A toy quadcopter's circuit board carries the gyro, and its rotors shake the frame at about 345 Hz in hover; four of these dampers hold the board and keep most of that out. Each one joins a 2.8 mm hole in the frame's deck to a 2.8 mm hole in the board, both sheets 0.8 mm thick, with 6.5 mm between the deck's upper face and the board's underside. The board weighs about 3 g with its parts, is pushed on by hand without tools or glue, and must stay on through 1 m drops; 800,000 a year.

To isolate, the board must float well below 345 Hz. A soft silicone bobbin of 30 Shore A with a 3 mm waist puts it at an estimated 180 Hz, about half the rotors' rate; this is to be tested.

The same piece is also the fastener. At each end a groove as wide as the 0.8 mm sheet sits between a shoulder and a head, both 4.4 mm across. The groove's 3 mm core is squeezed by the 2.8 mm hole, so nothing rattles. To be pulled through a closed hole it would need a tail at each end, and cutting those off would take snips and eight cuts per toy, where the brief allows no tools. So it has no tails, and goes in sideways. The designers of deck and board are asked to open each 2.8 mm hole by a throat 2 mm wide: in the deck to a 4.6 mm opening, centred 3.9 mm nearer the middle line, and in the board to its nearer side edge. The dampers go into the deck first, where the head's taper to 2.2 mm finds the opening; then the board is laid on them, and each is bent outward round its side edge and tucked in. Squeezing the 3 mm core to 2 mm takes about 1.1 N/mm² x 1/3 x 3 mm x 0.8 mm = 0.9 N, so with friction a thumb's push of a few newtons does it, and with these throats fitting without tools is met. In a drop the wing's walls stop the board after 1 mm sideways, which pulls on each damper with only about 0.3 N. Over the throat each head loses about a fifth of its hold, so the 1 m drops are to be tested with the throats in place. The shoulder is 0.6 mm thick at its rim and slopes back to the waist over the next 0.6 mm.

Both ends are alike, so it cannot be fitted upside down. The grooves would be undercuts along the axis, so the mould parts lengthwise through it, and the soft rubber comes out easily.

The model, in CadQuery:

```python
"""Damper. A silicone bobbin, alike at both ends, that buttons into deck and board; its origin is on the deck.

It has no tails: each end slides in sideways, through a 2 mm throat beside its hole"""

import cadquery as cq

BOARD_T = 0.8
DAMPER_D = 4.4
DAMPER_WAIST = 3
DAMPER_HEAD = 1
DAMPER_SHOULDER = 0.6
DAMPER_H = 6.5


def turned(profile):
    """A profile of (radius, height), revolved about an upright axis."""
    return cq.Workplane("XZ").polyline(profile).close().revolve(360, (0, 0, 0), (0, 1, 0))


rim, waist = DAMPER_D / 2, DAMPER_WAIST / 2
half = turned([(0, -BOARD_T - DAMPER_HEAD), (waist - 0.4, -BOARD_T - DAMPER_HEAD), (rim, -BOARD_T - 0.4), (rim, -BOARD_T), (waist, -BOARD_T), (waist, 0), (rim, 0),
               (rim, DAMPER_SHOULDER), (waist, 2 * DAMPER_SHOULDER), (waist, DAMPER_H / 2), (0, DAMPER_H / 2)])

result = half.union(half.mirror("XY", (0, 0, DAMPER_H / 2)), clean=False)
```
